When a circuit breaker is overloaded, a bimetal strip heats up and its free end rises. This part passes that movement to a plastic trip lever below. Measure from the middle of the strip's free end, on its underside.
- The strip is 7 mm wide and 0.9 thick. The part joins its underside permanently; from 0.95 mm to one side of the middle, a braid occupies the last 6.5 mm.
- The lever's nose is 1.6 mm round and lies 1.3 to 2.9 mm to the other side. With the breaker closed its lowest point is 7.7 mm down and 2.3 mm beyond the strip's end.
- The nose arrives from above on an arc of radius 10.8 mm, about a pin 11.5 mm beyond the end and 12.5 mm down.
- The cold part must not touch the nose. Hot, it pulls the nose up with about 1 N.
- A contact 1.9 mm thick swings in the middle plane.
- The strip may reach 150 °C (estimate).
- Production: 2,000,000 a year.

The hook has to reach down past a swinging contact and come up under the nose. A 1 mm wire with two bends does this. It is stainless steel, which stands the heat and needs no plating; zinc would boil off and spoil the weld to the strip.

The upper leg lies along the strip's underside, with about 3.3 mm of straight wire for the weld. The wire runs 2.1 to the side of the middle, away from the braid. It passes the contact with 0.65 to spare and meets the nose near the middle of its length.

It drops 8 and turns forward into a foot that ends 3.8 beyond the strip. That puts the nose over the foot's straight part. The foot's top is 8.05 down, so a cold strip leaves about 0.3 of air under the nose.

Both bends have a centre-line radius of 1.5, so one tool forms them. The moment is greatest where the weld ends at the upper bend, 3.5 from the pull, and the stress there is only 1 x 3.5 / 0.098 = 36 MPa.

The part in CadQuery (millimetres):

```python
"""Pull hook. X points out beyond the strip's end, Y up, Z toward the nose's side.

The middle of the strip's free end, on its underside, is at (35, 22.545, -2.1).
"""

import cadquery as cq

BIMETAL_Y = 23
BIMETAL_T = 0.91
BIMETAL_UNDER = BIMETAL_Y - BIMETAL_T / 2
HOOK_D = 1
HOOK_R = 1.5
HOOK = [(30.5, BIMETAL_UNDER - HOOK_D / 2), (35.3, BIMETAL_UNDER - HOOK_D / 2), (35.3, 14), (38.8, 14)]

start, upper, lower, end = HOOK

line = (
    cq.Workplane("XY")
    .moveTo(*start)
    .lineTo(upper[0] - HOOK_R, upper[1])
    .tangentArcPoint((HOOK_R, -HOOK_R))
    .lineTo(lower[0], lower[1] + HOOK_R)
    .tangentArcPoint((HOOK_R, -HOOK_R))
    .lineTo(*end)
)

result = cq.Workplane("YZ", origin=(*start, 0)).circle(HOOK_D / 2).sweep(line)
```
